- Winds a pulling cord straight off a motor's shaft, without a gearbox.
- Datum: the motor's front face.
- Shaft: Ø4 mm, with a flat 1.5 mm from its axis, between 4.5 and 10.5 mm from the datum.
- Room: 4 to 16 mm from the datum, Ø24 mm, but only Ø14 mm up to 6.5 mm, between screw heads; a bearing begins at 16 mm.
- Cord: Ø0.5 mm braid, leaving square to the shaft at 12 mm; 47 mm of travel.
- At the motor's peak of 0.188 N m the cord must pull at least 55 N.
- The cord's end must hold that pull, yet be renewable with hand tools.
- Dry; reverses all day at up to 900 degrees a second.
- 10 a year, two for each product.

To pull 55 N from 0.188 N m, the cord's centre may lie at most 3.4 mm from the axis. A drum of 5.6 mm puts it at 3.05 mm and gives 62 N. That leaves 0.8 mm of wall over the shaft, so I take aluminium 6061-T6, turned from bar with bore and groove in one chucking so that they run true. Torsion in that wall is only 7 MPa.

The groove is 4 mm wide and centred at 12 mm. The travel takes 2.45 turns, which lie side by side with room to spare.

The hub is Ø12 x 5.5 mm, long enough for an M3 set screw on the shaft's flat. Opposite it a pocket of 2.5 mm holds the cord's knot. A 1 mm hole, drilled through the 1.5 mm rim, leads from there to the drum. A new cord is threaded and knotted without any clamp. Under load the braid turns square over the hole's mouth at the drum, where a sharp edge would cut into it. So that mouth is rounded to 0.3 mm, with abrasive cord drawn through the hole.

The part in CadQuery (millimetres):

```python
"""Spool. z = 0 is the hub's end, 4.5 mm from the motor's front face; z points away from the motor."""

import cadquery as cq

SHAFT_D = 4
SPOOL_D = 12
SPOOL_HUB = 5.5
DRUM_D = 5.6
DRUM_L = 4
SPOOL_RIM = 1.5
SPOOL_L = SPOOL_HUB + DRUM_L + SPOOL_RIM
SPOOL_CHAMFER, SPOOL_SCREW_Z = 0.3, 3
KNOT_HOLE_AT, KNOT_HOLE_D, KNOT_POCKET = 4.5, 1, (2.5, 2.4)  # the cord's way into the hub, and the pocket for its knot: diameter, depth
KNOT_HOLE_MOUTH = 0.3  # its radius at the drum, where the loaded cord turns square

groove = cq.Workplane("XY", origin=(0, 0, SPOOL_HUB)).circle(SPOOL_D).circle(DRUM_D / 2).extrude(DRUM_L)
shaft = cq.Workplane("XY").circle(SHAFT_D / 2).extrude(SPOOL_L)
spool_screw = cq.Workplane("YZ", origin=(0, 0, SPOOL_SCREW_Z)).circle(1.5).extrude(-SPOOL_D)
knot = (  # opposite it
    cq.Workplane("YZ", origin=(SPOOL_D / 2, 0, SPOOL_SCREW_Z))
    .circle(KNOT_POCKET[0] / 2)
    .extrude(-KNOT_POCKET[1])
)
knot_hole = (  # drilled through the rim
    cq.Workplane("XY", origin=(KNOT_HOLE_AT, 0, SPOOL_SCREW_Z))
    .circle(KNOT_HOLE_D / 2)
    .extrude(SPOOL_L)
)

spool = (
    cq.Workplane("XY")
    .circle(SPOOL_D / 2)
    .extrude(SPOOL_L)
    .edges("%CIRCLE")
    .chamfer(SPOOL_CHAMFER)
    .cut(groove)
    .cut(shaft)
    .cut(spool_screw)
    .cut(knot)
    .cut(knot_hole)
    .edges(cq.selectors.NearestToPointSelector((KNOT_HOLE_AT, 0, SPOOL_HUB)))
    .fillet(KNOT_HOLE_MOUTH)
)

result = spool
```
